- Job: one long side of a wheeled machine's chassis and, ahead of the deck, the outer half of a front wheel's fork.
- Datum: the deck's front edge at its top face. The floor is 300 mm below.
- The deck (6 mm thick) runs 425 mm back. Two 40 mm square tubes lie under it, centred 20 and 353 mm back. Deck and tubes end on this part's inner face, as does a rear cross plate 46 mm deep, 425 to 430 mm back.
- The wheel, 200 mm in diameter, turns on an M12 bolt 100 mm ahead and 200 mm below. An M8 bolt that guides the brake shoe crosses 100 mm ahead and 78 mm below.
- A cover closes the fork's top to 178 mm ahead and folds down 80 mm there.
- Load: up to 1,100 N on the wheel, half of it here.
- Wet mortar, and hands on the edges.
- 400 a year.

Skirt and fork cheek are one flat piece, so the wheel's load reaches the deck without a joint at the fork's root. It is laser cut from 5 mm S235, which welds to the deck and tubes, and is powder coated with the chassis.

The skirt is 46 mm deep: 6 mm of deck plus 40 mm of tube. Ahead of the deck the plate runs to 178 mm and drops to 36 mm below the axle, which leaves 64 mm to the floor.

The highest bending is where the cheek runs into the skirt. 550 N × 114 mm = 63 N m on 5 × 46 mm gives 36 MPa, before deck and tube help. A 45 mm radius eases that inner corner.

The bolt holes are 12.5 and 8.4 mm. Outline edges are broken 0.3 mm because hands meet them; the round holes stay sharp under their fasteners. With only the edges along the two faces broken, the three square corners, at the top of the nose and at the top and bottom of the rear end, would stay sharp across the 5 mm thickness. Hands meet these too, so they are also broken 0.3 mm before the plate is coated.

The model, in CadQuery:

```python
"""Side plate."""

import cadquery as cq

CLEAR = {3: 3.4, 4: 4.5, 5: 5.5, 6: 6.6, 8: 9, 10: 11, 12: 12.5}
EDGE_BREAK = 0.3  # on cut edges that a hand meets; where neither tumbler nor mill breaks them it is drawn, and done by hand
BASE_L = 430
DECK_Z = 300
CHEEK_T = 5
SKIRT_H = 46
NOSE_Y, NOSE_H = -178, 80
WHEEL_D = 200
FRONT_AXLE_Y = -100
AXLE_Z = WHEEL_D / 2
SHOE_BOLT_Z = 222


def pad(corners, amount, plane="XY"):
    """Extrudes an outline along its plane's normal, through corners (u, v) or (u, v, radius)."""
    outline = cq.Workplane(plane)
    body = outline.polyline([c[:2] for c in corners]).close().extrude(amount)
    for corner in corners:
        if len(corner) > 2:
            middle = outline.plane.toWorldCoords((corner[0], corner[1], amount / 2))
            body = body.edges(cq.selectors.NearestToPointSelector(middle.toTuple())).fillet(corner[2])
    return body


def break_edges(plate):
    """Chamfers a sheet's outline on both faces, and its square corners through the thickness."""
    return plate.edges("(not |X) or >Y or >Z").chamfer(EDGE_BREAK)


def make_side_plate():
    """A cheek of the front fork in (y, z) from the deck's front edge, running on to y = BASE_L."""
    axle, foot = (FRONT_AXLE_Y, AXLE_Z - DECK_Z), AXLE_Z - DECK_Z - 36
    plate = pad(
        [
            (BASE_L, 0),
            (NOSE_Y, 0),
            (NOSE_Y, -NOSE_H - 5, 10),
            (FRONT_AXLE_Y - 42, -115, 30),
            (FRONT_AXLE_Y - 36, foot, 34),
            (FRONT_AXLE_Y + 38, foot, 34),
            (-22, -SKIRT_H, 45),
            (BASE_L, -SKIRT_H),
        ],
        CHEEK_T,
        "YZ",
    )
    # its round holes stay sharp for their fasteners
    return (
        break_edges(plate)
        .faces(">X")
        .workplane(origin=(CHEEK_T, 0, 0))
        .pushPoints([axle])
        .hole(CLEAR[12])
        .pushPoints([(FRONT_AXLE_Y, SHOE_BOLT_Z - DECK_Z)])
        .hole(8.4)
    )


result = make_side_plate()
```
